- Floor of a small walking robot's torso. Both legs hang from it; battery and controller stand on it.
- Datum: underside, midway between the hip axes; x to the side, y to the rear.
- Walls to glue to: x = ±33, y = −31; a sill at y = 28.
- Hip horns, 21 mm round, lie under it at x = ±16, y = 0. Each has four holes on a 16 mm circle, at 45°, for 1.2 mm screws. A centre screw with a 4 mm head goes in from above.
- Two upright mounts, 3 mm thick with 20 mm tenons, enter the side edges at y = 0.
- Four snap-in board supports, made for a 3 mm panel and 2.5 mm holes: x = ±26, y = −27.3 and −10.3.
- Battery 45 × 21 mm, centred at y = 17.25, with a 10 mm strap.
- Four leads with 2.7 × 7.9 mm plugs rise between the hips. Just above the floor a cable tie, 10.6 × 6.5 mm with its head, binds them side by side; it takes their pull, so it must not slip through.
- Loads: 0.15 N m rocking from a leg; 11 N on each hip.
- Dry indoor use. Ten a year.

The board supports settle the thickness at 3 mm, and plywood of that thickness is ample: 11 N, 17 mm from a side wall, bends it with 187 N mm, about 2 MPa. Rocking of 0.15 N m puts 150 / 11.3 = 13 N on each pair of hip screws.

The outline fills the space between the walls, 66 × 59 mm, so that all four edges can be glued. It is laser cut, and the small screw and support holes are drilled in a jig so that they match horn and board.

Each side has a notch 3 mm deep and 20.3 mm long, which gives the tenon 0.3 mm of play. A 5 mm hole over each hip lets the centre screw's head through to seat in the horn, so it clamps no wood. The 1.3 mm holes clear the 1.2 mm screws.

Between the hips, a 10 × 5 mm window with rounded corners passes one plug at a time. Two strap slots, 3 × 11 mm, start right at the ends of the battery, so the strap pulls straight down.

The part in CadQuery (millimetres):

```python
"""Hip plate."""

import math

import cadquery as cq

DISC_HOLE_R = 8
DISC_HOLES = [
    (DISC_HOLE_R * math.cos(math.radians(a)), DISC_HOLE_R * math.sin(math.radians(a)))
    for a in (45, 135, 225, 315)
]
TINY_CLEAR = 1.3
LEG_X = 16
TORSO_W = 72
TORSO_D = 68
WALL = 3  # thickness of the torso's walls, single-wall corrugated board
INNER_X, INNER_Y = TORSO_W / 2 - WALL, TORSO_D / 2 - WALL
PLY = 3
PLATE_BACK = INNER_Y - PLY
LEAD_WINDOW, LEAD_WINDOW_Y = (10, 5), 1  # passes a plug, but not the cable tie
HIP_ACCESS = 5  # the horn's own screw passes through the plate and seats in the horn
TENON_W = 20
PLY_PLAY = 0.3
PCB_Y = -18.8
SNAP_HOLE = 2.5
PCB_HOLES = [(x, y) for x in (-26, 26) for y in (-8.5, 8.5)]
PACK_L = 45
PACK_Y = 17.25
STRAP_SLOT = (3, 11)

lead_window = (
    cq.Workplane("XY", origin=(0, LEAD_WINDOW_Y, 0))
    .box(*LEAD_WINDOW, PLY, centered=(True, True, False))
    .edges("|Z")
    .fillet(1)
)
strap_x = (PACK_L + STRAP_SLOT[0]) / 2

plate = (
    cq.Workplane("XY", origin=(0, -INNER_Y, 0))
    .box(2 * INNER_X, INNER_Y + PLATE_BACK, PLY, centered=(True, False, False))
    .cut(lead_window)
    .faces(">Z")
    .workplane(origin=(0, 0, PLY))
    .pushPoints([(-INNER_X, 0), (INNER_X, 0)])
    .rect(2 * PLY, TENON_W + PLY_PLAY)
    .cutThruAll()
    .pushPoints([(-strap_x, PACK_Y), (strap_x, PACK_Y)])
    .rect(*STRAP_SLOT)
    .cutThruAll()
    .pushPoints([(-LEG_X, 0), (LEG_X, 0)])
    .hole(HIP_ACCESS)
    .pushPoints([(leg + x, y) for leg in (-LEG_X, LEG_X) for x, y in DISC_HOLES])
    .hole(TINY_CLEAR)
    .pushPoints([(x, PCB_Y + y) for x, y in PCB_HOLES])
    .hole(SNAP_HOLE)
)

result = plate
```
